- The floor of a robot track's trough over the first 1,950 mm. It carries a chain tray and lets the supply lines rise from below.
- Origin: track centreline and bed end; x is to the right, y along the bed.
- It lies between two tubes 276.2 mm apart, on cross members 80 mm wide at y = 220, 1,070 and 1,920. The tray must lie flat on it.
- M5 screws come from above, and nobody can hold a nut below. Tray: x = 3 and 83, y = 120 and 1,830. Chain end: x = −35 and 121, y = 9 and 33. Switch flag: x = −126, y = 79 and 163.
- Seven lines rise between the chain's crossbars, at x = 96, 82, 63, 44, 29, 2 and −10. The first is at y = 1,323.5, the others follow every 73 mm. The third needs an M32 gland, the rest M20.
- Load: chain and cables, about 50 N/m. 40 a year.

The load is slight, so the sheet only has to stay flat and hold threads. I choose 3.04 mm S235, which welds to the tubes and rests on the cross members. The seams are on the underside and leave the top clear for the tray.

Threads in 3 mm sheet would be weak. Each M5 screw therefore gets a 6 mm hole for a flanged weld nut, projection welded underneath before the deck goes into the bed.

The gland holes are 20.5 mm, and 32.5 mm for the third line: thread size plus 0.5 mm. Stepping them by one chain pitch brings each line up in the gap between two crossbars. All seven fall between y = 1,313 and 1,772, clear of the cross members on either side, so glands and their spanner have room below.

The sheet is 1,948 mm long, 1 mm short at each end. With this many holes of three sizes, laser cutting makes the whole piece in one step, without a bend.

CAD program (build123d, mm):

```python
"""Feed deck."""

import math
from collections import namedtuple
from build123d import *

UP = (0, 0, 1)
DOWN = (0, 0, -1)
CUT = Mode.SUBTRACT
SHEET = 1.9
THICK_SHEET = 3.04
COARSE_PITCH = {4: 0.7, 5: 0.8, 6: 1, 8: 1.25, 10: 1.5, 12: 1.75, 16: 2, 20: 2.5}
LEAD_IN = 0.5
Holes = namedtuple("Holes", "kind d depth along points blind pitch sink", defaults=[False, None, None])


def grid(xs, ys, zs):
    return [(x, y, z) for x in xs for y in ys for z in zs]


def both(half, middle=0):
    return (middle - half, middle + half)


WIDTH = 500
LONG, SHORT = 3900, 3240
SECTIONS = [(0, LONG), (LONG, LONG), (2 * LONG, LONG), (3 * LONG, SHORT)]  # start, length
LENGTH = sum(length for _, length in SECTIONS)
LOOP_ROOM = 240  # the bed runs on behind the far buffers and houses the chain's loop
RUN_END = LENGTH - LOOP_ROOM  # seats, rails and far stops count from here
HALVES = [(y + k * length / 2, length / 2) for y, length in SECTIONS for k in range(2)]  # decks, trays, covers
BEAM = 110
BEAM_X = WIDTH / 2 - SHEET - BEAM / 2
TROUGH_X = BEAM_X - BEAM / 2
WELD_NUT_HOLE = 6
SET_BACK = 1  # at each end of a seat or deck
BUFFER_REAR = 4
BUFFER_L = 124
BUFFER_STROKE = 50
BUFFER_HEAD_L = 15
BUFFER_TIP = BUFFER_REAR + BUFFER_L + BUFFER_STROKE + BUFFER_HEAD_L
CHAIN_X = 43
CHAIN_PITCH = 73
CHAIN_END_L = 82.5
CHAIN_SCREW_X = 78
CHAIN_SCREW_Y = (9, 33)
TRAY_SCREW_X, TRAY_SCREW_END = 40, 120


def tray_screws(length, x, z):
    return grid(both(TRAY_SCREW_X, x), (TRAY_SCREW_END, length - TRAY_SCREW_END), [z])


Lead = namedtuple("Lead", "d x y")
FIRST_FEED = 17  # the chain's pin under which the first line comes up
LEADS = [Lead(d, x, CHAIN_END_L + pin * CHAIN_PITCH)
         for pin, (d, x) in enumerate(((11, 53), (6, 39), (20, 20), (8, 1), (12, -14), (6, -41), (8, -53)), FIRST_FEED)]
POWER, EARTH, ROBOT_POWER, AIR, ROBOT_SIGNAL, SIGNAL, ENCODER = LEADS
GLAND_D = 20
GLAND_PLAY = 0.5
LARGE_GLAND_D = 32


def entry_hole(lead):
    """Diameter of the hole for a line's gland or socket."""
    return (LARGE_GLAND_D if lead is ROBOT_POWER else GLAND_D) + GLAND_PLAY


CARRIAGE_Y = 13050
CARRIAGE_L = 640
TRAVEL = (BUFFER_TIP - CARRIAGE_Y, RUN_END - BUFFER_TIP - CARRIAGE_L - CARRIAGE_Y)
SENSOR_X = -102
SENSOR_PITCH = 24
SENSOR_Y = -60
SENSOR_LANES = [SENSOR_X + k * SENSOR_PITCH for k in (-1, 0, 1)]  # near limit, home, far limit
HOME_GAP = 100
OVERTRAVEL = 140  # from limit to buffer; from top speed the drive stops the laden carriage in 120, with 10 ms of delay
FLAG_L = OVERTRAVEL + BUFFER_STROKE + 16
FLAG_SCREWS = (110, FLAG_L - 12)
NEAR_TRIP = CARRIAGE_Y + TRAVEL[0] + SENSOR_Y + OVERTRAVEL
FAR_TRIP = CARRIAGE_Y + TRAVEL[1] + SENSOR_Y - OVERTRAVEL
FLAGS = list(zip(SENSOR_LANES, (NEAR_TRIP, FAR_TRIP - HOME_GAP, FAR_TRIP), (-1, 1, 1)))
FLAG_SCREW_SPOTS = [(x, y + way * v) for x, y, way in FLAGS for v in FLAG_SCREWS]


def slab(xs, ys, zs, mode=Mode.ADD):
    """A box between two values on each axis."""
    with Locations((min(xs), min(ys), min(zs))):
        Box(*(max(v) - min(v) for v in (xs, ys, zs)), align=Align.MIN, mode=mode)


def rod(d, length, points, along=UP, mode=Mode.ADD):
    """Cylinders that start at the points."""
    with Locations(*[Plane(p, z_dir=along) for p in points]):
        Cylinder(d / 2, length, align=(Align.CENTER, Align.CENTER, Align.MIN), mode=mode)


def pilot(row):
    """Diameter and full depth of the drill that starts a hole."""
    if row.kind == "tap":
        pitch = row.pitch or COARSE_PITCH[row.d]
        return round(row.d - pitch + 0.01, 1), row.depth + 3 * pitch * row.blind
    return round(row.d - 0.2 * (row.kind == "ream"), 1), row.depth


def mouth(row):
    """Diameter of a hole's countersink or lead-in, if it has one."""
    return row.d + 2 * LEAD_IN if row.kind == "ream" else row.sink


def drill_point(d):
    return d / 2 / math.tan(math.radians(118 / 2))


def cut_holes(table):
    for row in table:
        rod(row.d, row.depth, row.points, row.along, CUT)
        if row.blind:
            d, depth = pilot(row)
            rod(d, depth, row.points, row.along, CUT)
            with Locations(*[Plane(p, z_dir=row.along).offset(depth) for p in row.points]):
                Cone(d / 2, 0, drill_point(d), align=(Align.CENTER, Align.CENTER, Align.MIN), mode=CUT)
        if mouth(row):
            with Locations(*[Plane(p, z_dir=row.along) for p in row.points]):
                Cone(mouth(row) / 2, row.d / 2, (mouth(row) - row.d) / 2, align=(Align.CENTER, Align.CENTER, Align.MIN), mode=CUT)


def deck_holes(half):
    start, length = HALVES[half]
    chain = grid(both(CHAIN_SCREW_X, CHAIN_X), CHAIN_SCREW_Y, [THICK_SHEET]) if start == 0 else []
    flags = [(x, y - start, THICK_SHEET) for x, y in FLAG_SCREW_SPOTS if 0 < y - start < length]
    return [Holes("drill", WELD_NUT_HOLE, THICK_SHEET, DOWN, tray_screws(length, CHAIN_X, THICK_SHEET) + chain + flags)]


half = 0

with BuildPart() as part:
    slab(both(TROUGH_X), (SET_BACK, HALVES[half][1] - SET_BACK), (0, THICK_SHEET))
    cut_holes(deck_holes(half))
    if half == 0:
        for lead in LEADS:
            rod(entry_hole(lead), THICK_SHEET, [(CHAIN_X + lead.x, lead.y, 0)], mode=CUT)

result = part.part
```
